This is the hob's visible cover. It closes a 560 x 490 opening and keeps half a litre of boil-over out of the holes. Datum: opening centre and worktop face, in mm.

A tray flange, 585 x 515 and 2.6 high, lies beneath. Burner cups at (-159, -69), (-159, 139), (159, 139) and (159, -69) have shoulders at height 10.4 and necks 47, 35, 35 and 25 wide. ST3.5 screw holes lie 28.5, 22.5, 22.5 and 17.5 to either side. Behind stand 7 mm electrodes, at 49.3, 36.8, 36.8 and 26.8, and 6 mm thermocouples, at (-19.5, 47.1), (-11.9, 36.6) twice and (-14.3, 24.7).

Spindles at y = -211, x = 38, 99, 160 and 221 need 30 mm holes for their seals; knobs, 36 wide inside, sink to height 8. Two pan supports press 160 N each on feet at height 1, between y = -173 and 243. Yearly: 100,000.

Heat, water and scouring call for stainless steel. I draw 304 sheet of 0.6 mm, then trim and pierce it, so that the holes keep their places.

At 590 x 520 mm the rim covers the tray's flange by 2.5 mm all round and slopes down to the worktop. The deck lies 7 mm up. Behind the knobs it falls into a well 6 mm deep, whose floor meets the pan supports' feet. The well holds about 1.1 litres up to the deck, twice the boil-over.

The four burner seats rise 10 mm from the well's floor, to 4 mm above the deck, which keeps pooled liquid, but not drips, out of their holes. Their sides run out over 16 mm, which suits drawing. The cup holes are 48, 36 and 26 mm, about 0.5 mm clear of the necks.

Each knob hole has a collar 1.5 mm high and 33 mm across. It fits inside the knob with about 1 mm to spare when pushed. Marks 0.1 mm deep show off, full and low flame.

CAD program (CadQuery, mm):

```python
"""Top. Its z = 0 is the deck, 7 mm above the worktop face."""

import cadquery as cq
from math import atan, ceil, cos, degrees, radians, sin, tan

TRAY_Z = 28
DECK_Z = TRAY_Z + 57
WORKTOP_Z = TRAY_Z + 50
SHEET = 0.6
TOP_W, TOP_D, TOP_R = 590, 520, 6
RIM_RUN, RIM_DROP, RIM_H = 11, 4, DECK_Z - WORKTOP_Z
WELL_Y, WELL_W, WELL_D, WELL_R, WELL_DEPTH, WELL_DRAFT = 35, 555, 422, 18, 6, 37
SEAT_Z, SEAT_RUN = 4, 16
KNOB_Y, KNOB_XS, KNOB_HOLE = -211, [38 + 61 * i for i in range(4)], 30
COLLAR_D, COLLAR_RUN, COLLAR_H = 33, 1.5, 1.5  # under each knob, against spills
TICK_R, TICK_L, TICK_W, TICK_DEPTH = 25, 4, 1, 0.1
SCREW_HOLE = 4.5


class Burner:
    def __init__(self, cap, seat, mouth, slots):
        self.cap, self.seat, self.mouth, self.slots = cap, seat, mouth, slots


RAPID = Burner(100, 142, 44, 32)
SEMI = Burner(75, 122, 32, 20)
AUX = Burner(55, 108, 22, 12)
BURNER_X, BURNER_DY = 159, 104
BURNERS = [(RAPID, -BURNER_X, WELL_Y - BURNER_DY), (SEMI, -BURNER_X, WELL_Y + BURNER_DY),
           (SEMI, BURNER_X, WELL_Y + BURNER_DY), (AUX, BURNER_X, WELL_Y - BURNER_DY)]  # in the knobs' order
SKIRT_INSET = 3
FULL = 90
LOW = 160
ELECTRODE_D = 7
PROBE_D, PROBE_TIP_D, PROBE_GAP, PROBE_BESIDE = 6, 3, 2.5, 12  # the thermocouple: its gap to the crown, and the least arc to the electrode


def screw_radius(b):
    return b.mouth / 2 + 6.5


def electrode_radius(b):
    return b.cap / 2 - SKIRT_INSET + 2.3


def probe_place(b):
    """The thermocouple faces a flame slot beside the electrode, behind the burner."""
    r, pitch = b.cap / 2 - SKIRT_INSET + PROBE_GAP + PROBE_TIP_D / 2, radians(360 / b.slots)
    angle = pitch * ceil(PROBE_BESIDE / r / pitch)
    return cq.Vector(-r * sin(angle), r * cos(angle))


def tick_places():
    """Off, full flame and low flame at each knob."""
    return [cq.Location((x, KNOB_Y, 0)) * cq.Location((0, 0, 0), (0, 0, 1), a) * cq.Location((0, TICK_R, 0))
            for x in KNOB_XS for a in (0, FULL, LOW)]


def edges_at(part, z):
    return part.edges().filter(lambda e: abs(e.BoundingBox().zmin - z) + abs(e.BoundingBox().zmax - z) < 0.01)


def turned(*profile):
    """A body of revolution about z from (radius, z) corners."""
    return cq.Workplane("XZ").polyline(profile).close().revolve(360, (0, 0, 0), (0, 1, 0))


def rounded(width, depth, radius):
    """A rectangle with rounded corners."""
    return cq.Sketch().rect(width, depth).vertices().fillet(radius)


def hanging(outline, y, z, depth, taper):
    """An outline extruded downward from z, narrowing by the taper."""
    body = cq.Workplane("XY", origin=(0, y, 0)).placeSketch(outline).extrude(depth, taper=taper)
    return body.mirror("XY").translate((0, 0, z))


def top_form(t=0):
    """All that lies under the top's upper face, or with t = SHEET under its lower face."""
    slopes = atan(RIM_DROP / RIM_RUN), radians(90 - WELL_DRAFT), atan((SEAT_Z + WELL_DEPTH) / SEAT_RUN), atan(COLLAR_H / COLLAR_RUN)
    rim_in, well_out, seat_in, collar_in = (t * tan(a / 2) for a in slopes)
    deck, floor, depth = -t, -WELL_DEPTH - t, 3 * RIM_H

    width, length = (size - 2 * (RIM_RUN + rim_in) + 2 * depth * RIM_RUN / RIM_DROP for size in (TOP_W, TOP_D))
    form = (
        cq.Workplane("XY", origin=(0, 0, deck - depth))
        .rect(width, length)
        .extrude(depth, taper=degrees(atan(RIM_RUN / RIM_DROP)))
    )
    form = form.edges().filter(lambda e: e.BoundingBox().zlen > 1).fillet(8 - t)
    form = form.intersect(
        cq.Workplane("XY").placeSketch(rounded(TOP_W - 2 * t, TOP_D - 2 * t, TOP_R - t)).extrude(-depth)
    )
    form = edges_at(form, deck).fillet(4 - t)
    form = (
        form.edges()
        .filter(lambda e: -RIM_H < e.BoundingBox().zmin and e.BoundingBox().zmax < -RIM_DROP / 2)
        .fillet(2.4 - t)
    )

    well = rounded(WELL_W + 2 * well_out, WELL_D + 2 * well_out, WELL_R + well_out)
    form = form.cut(hanging(well, WELL_Y, deck, WELL_DEPTH, WELL_DRAFT))
    form = form.newObject(form.faces(">Z").val().innerWires()[0].Edges()).fillet(2.4 - t)
    form = edges_at(form, floor).fillet(2 + t)

    for b, x, y in BURNERS:
        seat = turned((0, floor), (b.seat / 2 - seat_in, floor), (b.seat / 2 - seat_in - SEAT_RUN, SEAT_Z - t), (0, SEAT_Z - t))
        form = form.union(seat.translate((x, y, 0)))
    form = edges_at(form, SEAT_Z - t).fillet(10 - t)
    form = edges_at(form, floor).filter(lambda e: e.IsClosed()).fillet(4 + t)

    collar = turned((0, deck), (COLLAR_D / 2 + COLLAR_RUN - collar_in, deck), (COLLAR_D / 2 - collar_in, COLLAR_H - t), (0, COLLAR_H - t))
    for x in KNOB_XS:
        form = form.union(collar.translate((x, KNOB_Y, 0)))
    form = edges_at(form, COLLAR_H - t).fillet(1.8 - t)
    return edges_at(form, deck).filter(lambda e: e.IsClosed()).fillet(1.2 + t)


def top_holes():
    """(diameter, x, y)"""
    holes = [(KNOB_HOLE, x, KNOB_Y) for x in KNOB_XS]
    for b, x, y in BURNERS:
        holes += [(b.mouth + 4, x, y), (ELECTRODE_D + 1, x, y + electrode_radius(b)), (PROBE_D + 1, x + probe_place(b).x, y + probe_place(b).y)]
        holes += [(SCREW_HOLE, x + side * screw_radius(b), y) for side in (-1, 1)]
    return holes


top = top_form().cut(top_form(SHEET))
top = top.intersect(
    cq.Workplane("XY", origin=(0, 0, -RIM_H)).box(2 * TOP_W, 2 * TOP_D, 4 * RIM_H, centered=(True, True, False))
)

holes = cq.Workplane("XY")
for d, x, y in top_holes():
    holes = holes.moveTo(x, y).circle(d / 2)
top = top.cut(holes.extrude(2 * SEAT_Z, both=True))

ticks = cq.Workplane("XY").pushPoints(tick_places()).slot2D(TICK_L, TICK_W, 90).extrude(-TICK_DEPTH)
top = top.cut(ticks)

result = top
```
